- Lower half of the body skin of a 14 kg survey drone; 120 a year, outdoors, -20 to 45 °C.
- Datum: x from the centreline, y aft, z up from the floor. Nose at y -366.
- Upper half: glued on along a seam at z 153 at the nose, 182 at y 0, 173 at y 248 and 160 at the tail.
- Wing fairings: close the sides at x ±316, from y 20 to 248.
- Two landing legs bolt up against z 125 at y -62 and 213, with M4 screws at x ±42, 7 mm ahead and behind. Payload M4 screws at x ±27; a 10 mm socket at x 0, y 213.
- Each leg presses up with 206 N at touchdown, against a plate inside.
- Camera neck, 34 mm across and sprung, at y -261. Pitot sleeve, 10 mm, through the nose at z 153.
- Flush covers: 89.2 × 71.2 mm at x ±249, y 117; one from y 248.4 to 321.6, 35.2 tapering to 29.2 mm wide.
- Motor plate: front face at y 369.

The skin must be light, smooth and over 630 mm wide. At 120 a year I form it from polycarbonate in one hollow tool, with a 1.0 mm wall; an injection mould this wide would not pay.

The surface rises from the belly to the seam without undercuts, so it lifts straight off. The belly is flat at z 125 under both legs, so the leg's force goes through the skin as plain pressure into the plate inside.

Openings are cut after forming. The cover bays are 90 × 72 mm with 5 mm corners, which leaves 0.4 mm round each cover. The neck's hole is 40 mm, so the sprung neck has 3 mm all round. Screw holes are 4.5 mm and the socket's is 10.5 mm. The nose is opened to 10.2 mm for the sleeve.

At the tail the shell stops 0.3 mm short of the motor plate, so the plate never clamps on the skin's edge.

The part in CadQuery (millimetres):

```python
"""Pod lower shell."""

import math
import cadquery as cq

POD_WALL = 1.0
BOND = 0.1  # glue line between a skin and what lies in it
SEAM = 0.1  # half the glue line between two pieces that butt
PLATE = 3
CLEAR = {2.2: 2.5, 2.5: 2.9, 3: 3.4, 4: 4.5, 10: 10.5}  # clearance holes by screw size
ROUT_R = 5
INCIDENCE, WING_Z = 2, 182  # the chord plane, and its height at y = 0
# one side of an aerofoil: slope, knee, nose; a curve from the nose to the knee, then straight
WING_FOIL = ((0.18, 0.62, 0.045), (0.04, 0.25, 0.022))  # upper and lower; 12% thick
TRAILING = 0.6  # half the thickness of a trailing edge
POD_X = 316  # where the pod's shells end
ROOT_TE = 248
SPAR_Y = 117
NOSE_Y, NOSE_Z = -366, 153
FIREWALL_Y, PUSHER_Z = 372, 160
SHELL_END_Y = FIREWALL_Y - PLATE - 0.3  # the skin stops short of the motor plate
BELLY_Z = 125
CROWN_Z = 238
BELLY_PROFILE, CROWN_PROFILE = (0.22, 0.89, 3), (0.5, 0.5, 2)  # level between two shares of the length; fullness of the ends
POD_ROWS = [  # the blended body is faired through these: x, nose, tail, share of the belly's depth, share of the crown's height
    (0, -368, 402, 1, 1), (17, -361, 388, 1, 0.99), (33, -336, 322, 1, 0.94), (49, -289, 284, 1, 0.86), (64, -228, 276, 1, 0.76),
    (76, -166, 266, 0.9, 0.63), (88, -112, 258, 0.62, 0.45), (106, -64, 251, 0.33, 0.25), (136, -32, 248, 0.12, 0.08),
    (170, -12, 248, 0, 0), (205, -1, 248, 0, 0), (242, 7, 248, 0, 0), (279, 14, 248, 0, 0), (POD_X, 20, ROOT_TE, 0, 0)]
POD_STEPS = 32
BAY_X = 249
BAY_SIZE = (90, 72)
VENT_COVER = [(18, 248), (15, 322)]  # half width, y
SLEEVE_D = 10
BOW_YS = (-62, 213)
BOW_SCREWS = (84, 14)
PAYLOAD_SCREWS = 54  # pitch of the two payload screws at each leg
PAYLOAD_SOCKET_D = 10
PAN_Y = -261
NECK_HOLE = 40


def sin(degrees):
    return math.sin(math.radians(degrees))


def cos(degrees):
    return math.cos(math.radians(degrees))


def at(origin, z, x):
    return cq.Location(cq.Plane(origin=origin, xDir=x, normal=z))


def grid(width, length):
    return [(a * width / 2, b * length / 2) for b in (-1, 1) for a in (1, -1)]


WING = at((0, 0, WING_Z), (0, sin(INCIDENCE), cos(INCIDENCE)), (1, 0, 0))
LOWER_SLOPE = WING_FOIL[1][0]
BAY = (
    WING
    * at((BAY_X, SPAR_Y, -(TRAILING + LOWER_SLOPE * (ROOT_TE - SPAR_Y))), (0, -LOWER_SLOPE, 1), (1, 0, 0))
    * cq.Location((0, 0, BOND))
)


def ordinate(flank, s):
    """Height of a flank over the chord line at the share s of the chord, in chords."""
    slope, knee, nose = flank
    t = min(math.sqrt(s / knee), 1)
    poles = (0, nose, slope * (1 - knee / 3), slope * (1 - knee))
    return slope * (1 - s) if s > knee else sum(math.comb(3, k) * t**k * (1 - t) ** (3 - k) * p for k, p in enumerate(poles))


def ease(t):
    t = min(max(t, 0), 1)
    return t * t * (3 - 2 * t)


def seam_z(y):
    """Height of the seam between the pod's shells: the wing's chord line, drooping to the nose and to the pusher."""
    def chord(at_y):
        return WING_Z - at_y * sin(INCIDENCE) / cos(INCIDENCE)
    return chord(y) + (NOSE_Z - chord(NOSE_Y)) * ease(y / NOSE_Y) + (PUSHER_Z - chord(FIREWALL_Y)) * ease((y - ROOT_TE) / (FIREWALL_Y - ROOT_TE))


def fullness(s, front, rear, power):
    return math.sqrt(max(1 - max((front - s) / front, (s - rear) / (1 - rear), 0) ** power, 0))


def pod_row(u):
    """The faired row at u, which counts rows from the centre line, negative to starboard."""
    rows = [(-POD_ROWS[1][0], *POD_ROWS[1][1:]), *POD_ROWS, tuple(2 * a - b for a, b in zip(POD_ROWS[-1], POD_ROWS[-2]))]
    k = min(int(abs(u)), len(POD_ROWS) - 2)
    t = abs(u) - k
    weights = ((1 - t) ** 3, 3 * t**3 - 6 * t * t + 4, -3 * t**3 + 3 * t * t + 3 * t + 1, t**3)
    x, *rest = (sum(w * v for w, v in zip(weights, column)) / 6 for column in zip(*rows[k:k + 4]))
    return (math.copysign(x, u), *rest)


def pod_point(u, turn, side):
    """A point of the upper (1) or lower (-1) skin; turn runs from 0 at the nose to 180 at the tail."""
    x, nose, tail, belly, crown = pod_row(u)
    s = (1 - cos(turn)) / 2
    y = nose + s * (tail - nose)
    share, level, flank, profile = (crown, CROWN_Z, WING_FOIL[0], CROWN_PROFILE) if side > 0 else (belly, BELLY_Z, WING_FOIL[1], BELLY_PROFILE)
    wing = side * (1 - share) ** 2 * ((tail - nose) * ordinate(flank, s) + TRAILING * fullness(s, 0.2, 0.97, 2))
    return cq.Vector(x, y + wing * sin(INCIDENCE), seam_z(y) + share * (level - seam_z(y)) * fullness(s, *profile) + wing)


def pod_points(u, side, depth):
    """A section from nose to tail, `depth` under the skin, that ends at the seam."""
    points, step = [], 0.01
    for k in range(POD_STEPS, -1, -1):
        turn = 180 * k / POD_STEPS
        near = min(max(turn, step), 180 - step)
        across = pod_point(u + step, near, side) - pod_point(u - step, near, side)
        along = pod_point(u, near + step, side) - pod_point(u, near - step, side)
        outer = pod_point(u, turn, side)
        x, y, z = (outer - across.cross(along).normalized() * (side * depth)).toTuple()
        if k > POD_STEPS / 2 and points:
            y = min(y, points[-1].y - (pod_point(u, turn + 180 / POD_STEPS, side).y - outer.y) / 2)
        rise = SEAM if k in (0, POD_STEPS) else max(side * (z - seam_z(y)), SEAM)
        points.append(cq.Vector(outer.x if abs(u) == len(POD_ROWS) - 1 else x, y, seam_z(y) + side * rise))
    return points[::-1]


def pod_shell(side):
    """The solid between the pod's skin and the surface POD_WALL under it."""
    rows = len(POD_ROWS)
    wires = []
    for k in range(2 - 2 * rows, 2 * rows - 1):
        a, b = pod_points(k / 2, side, 0), pod_points(k / 2, side, POD_WALL)
        curves = [cq.Edge.makeSpline(points, parameters=list(range(POD_STEPS + 1))) for points in (a, b)]
        wires.append(cq.Wire.assembleEdges([curves[0], cq.Edge.makeLine(a[-1], b[-1]), curves[1], cq.Edge.makeLine(b[0], a[0])]))
    return cq.Solid.makeLoft(wires)


def bow_screws():
    return [(x, bow_y + y) for bow_y in BOW_YS for x, y in grid(*BOW_SCREWS)]


def payload_screws():
    return [(x, bow_y) for bow_y in BOW_YS for x in (PAYLOAD_SCREWS / 2, -PAYLOAD_SCREWS / 2)]


# open ends
tail_end = cq.Workplane("XY", origin=(0, SHELL_END_Y, 0)).box(200, 100, 300, centered=(True, False, False))
sleeve = cq.Workplane("XZ", origin=(0, NOSE_Y, NOSE_Z)).circle(SLEEVE_D / 2 + SEAM).extrude(8, both=True)

# belly openings
bay_x, bay_y, _ = BAY.toTuple()[0]
bays = (
    cq.Workplane("XY")
    .pushPoints([(-bay_x, bay_y), (bay_x, bay_y)])
    .rect(*BAY_SIZE)
    .extrude(CROWN_Z)
    .edges("|Z")
    .fillet(ROUT_R)
)
vent = (
    cq.Workplane("XY")
    .polyline(VENT_COVER + [(-x, y) for x, y in VENT_COVER[::-1]])
    .close()
    .extrude(CROWN_Z)
    .edges("|Z")
    .fillet(ROUT_R)
)
neck = cq.Workplane("XY").center(0, PAN_Y).circle(NECK_HOLE / 2).extrude(CROWN_Z)

# screws and payload socket
screws = cq.Workplane("XY").pushPoints(bow_screws() + payload_screws()).circle(CLEAR[4] / 2).extrude(CROWN_Z)
socket = cq.Workplane("XY").center(0, BOW_YS[1]).circle(CLEAR[PAYLOAD_SOCKET_D] / 2).extrude(CROWN_Z)

result = (
    cq.Workplane(obj=pod_shell(-1))
    .cut(tail_end)
    .cut(sleeve)
    .cut(bays)
    .cut(vent)
    .cut(neck)
    .cut(screws)
    .cut(socket)
)
```
